A 1,670 kg robot is lifted by two forklift pockets, one above each shoulder motor. Two ribs join each pocket to a vertical foot plate; design the rib.

Heights are from the motor's axis, distances outward from the foot plate. The pocket's side wall stands 179 mm out and is flat from 106 to 179 mm high. The plate's top edge is 168 mm high. The motor, 176 mm square, passes between the ribs. Screws and their access holes leave a free upright strip on the plate from 91 to 108 mm either side of the axis. A 243 mm hole round the axis ends this strip below, 81 mm high at its inner edge and 56 mm at its outer. A 6.35 mm plate will lie along both ribs' top edges.

Each rib lifts 4.1 kN, with the fork's middle up to 303 mm out; allow double for jolts. Everything is welded and painted. 800 a year.

The free strip is 17 mm wide, so a 12.7 mm plate fits with about 2 mm to spare on each side and passes the motor by 4.6 mm.

Bending is greatest at the foot: 4.1 kN × 303 mm = 1.24 kN m. A root 70 mm high has a section modulus of 12.7 × 70² / 6 = 10,400 mm³, which gives 120 MPa, or 240 MPa with a jolt. S235 would yield there; S355 does not. The root's lower inner corner hangs up to 4.6 mm over the plate's round hole, which takes about 4% off the modulus at the joint: 250 MPa with a jolt, still within S355.

The rib rises outward, from 74–144 mm at the root to 107–171 mm at the pocket. There it meets only the flat of the tube's wall, and the top plate still ends below the tube's round corner. The tip is 64 mm high.

With four straight edges and no holes, it is laser cut from plate. A square root end would have to be held by fillets, and the strip leaves room for only 2 mm. Two of these have 2.8 mm of throat against the rib's 12.7 mm, so a jolt would load them to over 1,000 MPa. So the root end is bevelled at 45° from both faces, 6 mm deep, which leaves a nose of 0.7 mm, and it is welded to the foot plate through its full thickness.

The model, in FreeCAD:

```python
"""Pocket rib."""

import FreeCAD as App
import Part
from FreeCAD import Vector

SHOULDER_GEAR_FLANGE_T = 16
CHEEK_FACE = 206
PLATE_RIM_T = 18
PLATE_SEAT = CHEEK_FACE + SHOULDER_GEAR_FLANGE_T
POCKET_IN = 438
BRACKET_T = 19.05
RIB_T = 12.7
RIB_ROOT = (74, 144)
RIB_TIP = (107, 171)
ROOT_BEVEL = 6  # at 45 degrees from both faces, for a weld through the full thickness
RIB_L = POCKET_IN - PLATE_SEAT - PLATE_RIM_T - BRACKET_T

corners = [(0, RIB_ROOT[0]), (RIB_L, RIB_TIP[0]), (RIB_L, RIB_TIP[1]), (0, RIB_ROOT[1])]
outline = Part.makePolygon([Vector(x, y, -RIB_T / 2) for x, y in corners + corners[:1]])
rib = Part.Face(outline).extrude(Vector(0, 0, RIB_T))

root_edges = [e for e in rib.Edges
              if abs(e.CenterOfMass.x) < 0.001 and abs(abs(e.CenterOfMass.z) - RIB_T / 2) < 0.001]
rib = rib.makeChamfer(ROOT_BEVEL, root_edges)

result = rib
Part.show(result)
```
